Background: the upright of a floor pedestal, between its foot and the guide in which the height-adjusting rod slides.

Requirements, with heights from the slab:
- The foot offers a flat round seat, 25 mm across, at 8 mm.
- The guide's shoulder, 25 mm across, comes to rest on the upright at 219.5 mm. Below the shoulder a sleeve of 21.2 mm diameter reaches 17 mm down inside.
- Load: 8,000 N along the axis, or 2,950 N acting 25 mm off it.
- Static must drain through it to the foot.
- Indoor air, sometimes damp before the building is finished.
- Cost matters, at 800,000 a year.

A stock welded steel tube, 25 × 1.5 mm in S235, fits both neighbours without machining. Its outside matches the foot's seat and the guide's shoulder. Its 22 mm bore leaves 0.8 mm over the sleeve, room for the weld seam that stock tube has inside.

The length is 219.5 - 8 = 211.5 mm, sawn square so that both ends sit flat for welding.

The section is 111 mm2, so 8,000 N gives 72 MPa. The offset load bends it with 73.75 Nm: 73,750 / 614 = 120 MPa, plus 27 MPa of compression, about 147 MPa in all. S235 yields at 235. Zinc plating, applied once the pedestal is welded, guards against rust and keeps the path conductive.

CAD program (CadQuery, mm):

```python
"""Tube. z = 0 is its lower end, 8 mm above the slab."""

import cadquery as cq

PEDESTAL_H = 250  # at the lowest setting
HEAD_T = 3
DISH_DEPTH = 1
ROD_PITCH = 2
RUN_OUT = ROD_PITCH
FLANGE_T = 3
NUT_H = 8
NUT_BACK_OFF = 0.5
TUBE_D, TUBE_WALL = 25, 1.5
GUIDE_CAP_H = 5
BASE_T = 2.5
PAD_H = 1.5
RIB_H = 2
SEAT_H = 2
ROD_Z = PEDESTAL_H - HEAD_T - DISH_DEPTH
LOCK_Z = ROD_Z - FLANGE_T - RUN_OUT - NUT_BACK_OFF - NUT_H
NUT_Z = LOCK_Z - NUT_H
TUBE_Z = BASE_T + PAD_H + RIB_H + SEAT_H
TUBE_L = NUT_Z - GUIDE_CAP_H - TUBE_Z

result = (
    cq.Workplane("XY")
    .circle(TUBE_D / 2)
    .circle(TUBE_D / 2 - TUBE_WALL)
    .extrude(TUBE_L)
)
```
